One arm carries one motor of a heavy quadcopter. Measure from the rotor axis; the aircraft's centre lies 232 mm inboard.

The motor stands on top: a 28 mm base, four M3 screws from below on a 19 mm circle at 45 degrees to the arm, and a centring spigot 13.9 mm wide and 1 mm long. A turning shaft end with a 7 mm clip reaches 3.5 mm below the mounting face.

Two plates, 10 mm apart, clamp the arm from 154 mm inboard. M4 bolts cross it at 164 and 198 mm. Dowels of 3 mm sit tight in it at 172 and 190 mm. Stay 25 mm from the aircraft's centre, where the arms meet and four screw heads hang from the upper plate. Motor leads run along the top.

The rotor lifts with up to 43 N and twists with 0.8 N m. The arm must be stiff and light. We cannot cut carbon laminate. We need 200 a year.

Stiffness for little weight, without carbon, points to aluminium. I take 7075-T6: it is hardly stiffer than 6061-T6, but yields at nearly twice the stress, which counts in a hard landing. I rout it to the full 10 mm between the plates and 16 mm wide.

A solid arm wastes metal near its middle, so pockets 8.5 mm deep go in from below. They leave a 1.5 mm top skin and 2 mm walls, and save about 12 cm³, or 33 g. Slanted 1.2 mm ribs between triangular pockets hold the open section against twist. The worst fully pocketed section lies 116 mm from the rotor: 43 x 116 / 87 mm³ = 57 MPa, ribs ignored.

These pockets end 126 mm inboard, so a solid bar enters the clamp. One small pocket lies between the dowels.

The motor pad widens to about 38 mm. A recess 14 mm wide and 1.2 mm deep centres the spigot, and a 9 mm hole gives the clip 1 mm all round. Corners of 1.7 mm suit a 3 mm cutter.

The model, in CadQuery:

```python
"""Arm."""

import math
import cadquery as cq

ARM_T = 10
MOTOR_X, MOTOR_Y = 186, 139
REACH = math.hypot(MOTOR_X, MOTOR_Y)
M3_CLEAR = 3.4
M4_CLEAR = 4.5
EDGE_BREAK = 0.3  # on the underside, round the outline and the pockets
ARM_W, ARM_EDGE = 16, 1.2
ARM_ROOT = 26  # from the aircraft's centre
ARM_BOLTS = (34, 68)
ARM_DOWELS = (42, 60)
DOWEL_PRESS = 2.98
TRUSS_X, TRUSS_PITCH, TRUSS_BAYS, TRUSS_RIB = -32, 14, 7, 1.2  # pockets in the underside
TRUSS_WALL, TRUSS_DEPTH, TRUSS_R, ROOT_POCKET_L = 2, 8.5, 1.7, 11
PAD_POCKETS = [[(-20.5, -8.5), (-11, -11), (-11, 11), (-20.5, 8.5)], *([(-8, 11 * s), (14.5, 11 * s), (11, 17.5 * s)] for s in (1, -1))]
PAD_OUTLINE = [(-32, ARM_W / 2, 40), (12, 20, 6), (17, 11, 6), (13.5, 0, 12)]
MOTOR_PCD = 19  # the standard 19 mm motor pattern, four M3
CLIP_HOLE = 9
PILOT_SEAT = 14
PILOT_DEPTH = 1.2


def rounded(corners):
    """A polygon from (x, y, corner radius)."""
    points = [c[:2] for c in corners]
    if sum(a[0] * b[1] - b[0] * a[1] for a, b in zip(points, points[1:] + points[:1])) < 0:
        points.reverse()
    shape = cq.Sketch().face(cq.Wire.makePolygon([cq.Vector(x, y, 0) for x, y in points], close=True))
    for x, y, radius in corners:
        shape = shape.vertices(cq.selectors.NearestToPointSelector((x, y, 0))).fillet(radius).reset()
    return shape


def both_edges(half):
    """The outline whose half at +y is given."""
    return rounded(half + [(c[0], -c[1], *c[2:]) for c in reversed(half) if c[1]])


def turned(x, y, angle):
    a = math.radians(angle)
    return x * math.cos(a) - y * math.sin(a), x * math.sin(a) + y * math.cos(a)


MOTOR_HOLES = [turned(MOTOR_PCD / 2, 0, 45 + 90 * k) for k in range(4)]


def arm_outline():
    return both_edges([(ARM_ROOT - REACH, ARM_W / 2, 3)] + PAD_OUTLINE)


def arm_pockets():
    """Triangles between slanted ribs, which keep the open section stiff against twist; one pocket between the dowels, three in the pad."""
    half = ARM_W / 2 - TRUSS_WALL
    slope = math.atan2(2 * half, TRUSS_PITCH)
    foot = TRUSS_PITCH - TRUSS_RIB / 2 / math.sin(slope)
    bay = rounded([(-foot, half, TRUSS_R), (foot, half, TRUSS_R), (0, half - foot * math.tan(slope), TRUSS_R)])
    root = cq.Sketch().rect(ROOT_POCKET_L, 2 * half - 1).vertices().fillet(TRUSS_R).reset()
    return [
        *(bay.moved(cq.Location((TRUSS_X - k * TRUSS_PITCH, 0, 0), (0, 0, 1), 180 * k)) for k in range(TRUSS_BAYS)),
        root.moved(cq.Location((sum(ARM_DOWELS) / 2 - REACH, 0, 0))),
        *(rounded([(x, y, TRUSS_R) for x, y in corners]) for corners in PAD_POCKETS),
    ]


ARM_HOLES = {M3_CLEAR: MOTOR_HOLES, M4_CLEAR: [(s - REACH, 0) for s in ARM_BOLTS], DOWEL_PRESS: [(s - REACH, 0) for s in ARM_DOWELS], CLIP_HOLE: [(0, 0)]}

arm = (
    cq.Workplane("XY")
    .placeSketch(arm_outline())
    .extrude(ARM_T)
    .faces(">Z")
    .edges()
    .chamfer(ARM_EDGE)
    .cut(cq.Workplane("XY").placeSketch(*arm_pockets()).extrude(TRUSS_DEPTH))
    .faces("<Z")
    .edges()
    .chamfer(EDGE_BREAK)
    .copyWorkplane(cq.Workplane("XY", origin=(0, 0, ARM_T)))
)
for size, places in ARM_HOLES.items():
    arm = arm.pushPoints(places).hole(size)

result = arm.moveTo(0, 0).circle(PILOT_SEAT / 2).cutBlind(-PILOT_DEPTH)
```
